Please design the board that ties a rocking horse's two runners together at the front and carries its single front leg.

The datum is the middle of the board's top face, 52 mm above the floor. The runners are 18 mm thick, upright and parallel, with inner faces 114.5 mm to each side. The leg stands on the datum; its flat foot is 52 mm fore and aft and 18 mm across. As the horse rocks, the floor comes within 28 mm of the top face's level, so stay above that.

The leg may bring down the full 500 N test load, and rocking works at every joint. The leg mustn't twist on the board, nor the board between the runners. Small feet will brush against it. A parent assembles it at home and may turn it end for end. 10,000 a year.

A plain slat does this job, so I saw it to 229 from moulded plywood strip, 66 x 15, and paint it. The long edges are fully rounded for small feet, which leaves a 51 flat, just short of the foot's 52.

With 500 N at mid-span the bending moment is 500 x 229 / 4 = 28.6 Nm. With the holes taken out of the section, that is about 18 MPa.

Each end takes an M6 bolt between two dowels 40 apart. The bolt's barrel nut sits 20 from the end, in a blind bore from below, so the top stays clean. The leg is held by one bolt from underneath, its head in a counterbore 2 deep, with a dowel 12 ahead of it and another 12 behind. That pattern is symmetrical, so the board fits either way round.

The part in CadQuery (millimetres):

```python
"""Front board. The origin is in the middle of its thickness, 7.5 below the datum on its top face; Z is up."""

import cadquery as cq

PLY = 15  # cross boards, seat and backrest
PANEL = 18  # runners, head and rear legs
BOLT_LENGTH = 45
BOLT_CLEAR, BOLT_BORE, BOLT_SINK = 6.5, 12, 2  # its hole; diameter and depth of its counterbore
TIP_ROOM = 2  # holes run so far past a screw's tip
NUT = 10
NUT_FOOT = 5
NUT_BORE = NUT + 0.5  # lets it be turned in its painted bore
NUT_FROM_TIP = 8  # keeps the bolt's locking patch in the nut
DOWEL, DOWEL_LENGTH, DOWEL_IN_FACE, DOWEL_ROOM = 6, 30, 11, 0.5  # fluted dowels
FACE_HOLE = DOWEL_IN_FACE + DOWEL_ROOM
EDGE_HOLE = DOWEL_LENGTH - DOWEL_IN_FACE + DOWEL_ROOM
TRACK = 265
RUNNER_SINK = 1  # depth of the bolts' counterbores
BOARD_LENGTH, BOARD_WIDTH = TRACK - 2 * PANEL, 66
BOARD_DOWEL_PITCH = 40
FOOT_DOWEL_PITCH = 24  # a dowel each side of the foot's bolt, so the board fits either way round
LEFT, RIGHT = 1, -1
SIDES = (RIGHT, LEFT)

BOARD_END_HEAD = TRACK / 2 - RUNNER_SINK
NUT_X = BOARD_END_HEAD - BOLT_LENGTH + NUT_FROM_TIP


def cross_board():
    """A slat with fully rounded edges; each end takes two dowels and a bolt, whose nut goes in from below"""
    board = cq.Workplane("YZ").slot2D(BOARD_WIDTH, PLY).extrude(BOARD_LENGTH / 2, both=True)

    for s in SIDES:
        bolt = (
            cq.Workplane("YZ", origin=(s * BOARD_END_HEAD, 0, 0))
            .circle(BOLT_CLEAR / 2)
            .extrude(-s * (BOLT_LENGTH + TIP_ROOM))
        )
        nut = (
            cq.Workplane("XY", origin=(s * NUT_X, 0, -PLY / 2))
            .circle(NUT_BORE / 2)
            .extrude(PLY / 2 + NUT_FOOT)
        )
        dowels = (
            cq.Workplane("YZ", origin=(s * BOARD_LENGTH / 2, 0, 0))
            .pushPoints([(k * BOARD_DOWEL_PITCH / 2, 0) for k in SIDES])
            .circle(DOWEL / 2)
            .extrude(-s * EDGE_HOLE)
        )
        board = board.cut(bolt).cut(nut).cut(dowels)

    # the foot's bolt goes in from below, its countersink under the face
    board = (
        board.copyWorkplane(cq.Workplane("YX", origin=(0, 0, -PLY / 2)))
        .hole(BOLT_BORE, BOLT_SINK)
        .copyWorkplane(cq.Workplane("YX", origin=(0, 0, BOLT_SINK - PLY / 2)))
        .cskHole(BOLT_CLEAR, BOLT_BORE, 90, depth=PANEL)
    )

    # the foot's dowels go in from above
    return (
        board.copyWorkplane(cq.Workplane("XY", origin=(0, 0, PLY / 2)))
        .pushPoints([(0, s * FOOT_DOWEL_PITCH / 2) for s in SIDES])
        .hole(DOWEL, FACE_HOLE)
    )


result = cross_board()
```
